At each end of a gripper's sliding finger, a small part must keep two rows of 1.5 mm balls from rolling out, against no more than their light push. Measured forward from the gripper body's front face and sideways from the middle plane, the finger's end face spans 2.8 to 7.2 and ±2.9, with M1.6 threads at 5.8, ±1.4, for screws with heads 0.5 high; the balls are centred at 4.5, ±3.0, and run in open tracks in walls that start at ±3.1 and must not be touched. On the inner end a lug fills the space behind 3.4, and part and screw head together have 1.1 mm before the middle of the gripper; 12,000 are needed a year.

With 12,000 a year and almost no load, a flat stamping in 304 strip is enough. It is pierced, blanked and tumbled.

Thickness is 0.4 mm. With the 0.5 mm screw head that makes 0.9 of the 1.1 mm available, so opposing heads stay 0.4 apart.

The plate follows the finger's 5.8 mm width and is 3.2 mm long, ending 0.6 mm in front of the lug. A pointed ear on each side reaches into the wall's track, 0.28 mm past the balls' centres after rounding, so a ball meets metal and can't slip by. The ear's 45 degree flanks stay about 0.3 mm from the track's edge.

The holes are 1.7 mm for M1.6 screws. The outline is symmetrical about the line midway between them, so one plate fits either end of either finger.

CAD program (build123d, mm):

```python
"""Stopper. The origin is midway between the holes, on the face that lies against the finger.

x runs back toward the gripper's body, so places measured forward from the body's front face are negative here.
"""

from math import radians, sin, tan
from build123d import *

TRACK_X = -4.5
BASE_FRONT = -7.2
BASE_W = 5.8
STOPPER_T, STOPPER_R, STOPPER_EAR, STOPPER_HOLE_D = 0.4, 0.3, 0.5, 1.7  # the ears clear the guide however the plate sits on its screws
STOPPER_SCREW_X, STOPPER_SCREW_Z = -5.8, 1.4


def corner_arcs(corners):
    """Start, middle and end of the arc at each corner (u, v, radius) of a closed outline."""
    arcs = []
    for before, corner, after in zip(corners[-1:] + corners[:-1], corners, corners[1:] + corners[:1]):
        at, r = Vector(*corner[:2]), corner[2]
        back, on = (Vector(*before[:2]) - at).normalized(), (Vector(*after[:2]) - at).normalized()
        half = radians(back.get_angle(on)) / 2
        arcs.append((at + back * (r / tan(half)), at + (back + on).normalized() * (r / sin(half) - r), at + on * (r / tan(half))))
    return arcs


def rounded_outline(corners):
    """A sketch from corners (u, v, radius), counter-clockwise."""
    arcs = corner_arcs(corners)
    with BuildSketch() as sketch:
        with BuildLine():
            for corner, arc, following in zip(corners, arcs, arcs[1:] + arcs[:1]):
                if corner[2]:
                    ThreePointArc(*arc)
                Line(arc[2], following[0])
        make_face()
    return sketch.sketch


def stopper_outline():
    """Corners (u, v, radius) about the middle of the two holes; the ears reach into the guide's tracks."""
    front, ear = BASE_FRONT - STOPPER_SCREW_X, TRACK_X - STOPPER_SCREW_X
    side = BASE_W / 2
    half = [(ear + STOPPER_EAR, side, STOPPER_R), (ear, side + STOPPER_EAR, STOPPER_R), (ear - STOPPER_EAR, side, STOPPER_R), (front, side, STOPPER_R)]
    return half + [(u, -v, r) for u, v, r in reversed(half)]


outline = rounded_outline(stopper_outline())
with BuildPart() as stopper:
    extrude(outline, STOPPER_T, dir=(0, 0, 1))
    with Locations((0, STOPPER_SCREW_Z), (0, -STOPPER_SCREW_Z)):
        Hole(STOPPER_HOLE_D / 2)

result = stopper.part
```
